- Sole of a tilting foot under one leg of a free-standing manipulator.
- Datum: the point on the floor straight below the foot pin, with x pointing away from the machine.
- Two upright cheeks stand on the sole and hold the pin. Their outer faces are 82 mm apart, and they run from x = −62 to x = 68.
- Load: up to 6.5 kN straight down, on concrete that may be uneven.
- Users must be able to fix each foot with one M16 floor anchor, with its 30 mm washer, reachable from outside the cheeks.
- People walk round the feet, so no sharp corners.
- 80 pieces a year.

Uneven concrete sets the thickness. If the whole 6.5 kN lands on one long edge, 21.5 mm outside a cheek, the bending over the 115 mm straight edge is 6,500 × 21.5 / (115 × 24) = 51 MPa in 12 mm plate. S355 takes that easily and welds well to the cheeks.

The sole is 195 × 125 mm. It sits 10 mm outward of the pin to make room for the anchor. The 18 mm hole at x = 87 has its centre 19 mm from the cheeks' ends and 20.5 mm from the plate's edge, so a 30 mm washer lies flat.

Corners of 40 mm radius keep shoes and shins safe. The outline and hole are one laser cut, with no machining after it.

The model, in FreeCAD:

```python
"""Foot plate."""

import FreeCAD as App
import Part
from FreeCAD import Vector

FOOT_L, FOOT_W, FOOT_T, FOOT_CORNER, FOOT_SHIFT = 195, 125, 12, 40, 10
ANCHOR_D, ANCHOR_X = 18, 87

foot = Part.makeBox(FOOT_L, FOOT_W, FOOT_T, Vector(FOOT_SHIFT - FOOT_L / 2, -FOOT_W / 2, 0))
corners = [e for e in foot.Edges if abs(e.CenterOfMass.z - FOOT_T / 2) < 1e-6]
foot = foot.makeFillet(FOOT_CORNER, corners)
foot = foot.cut(Part.makeCylinder(ANCHOR_D / 2, FOOT_T + 2, Vector(ANCHOR_X, 0, -1)))

result = foot
Part.show(result)
```
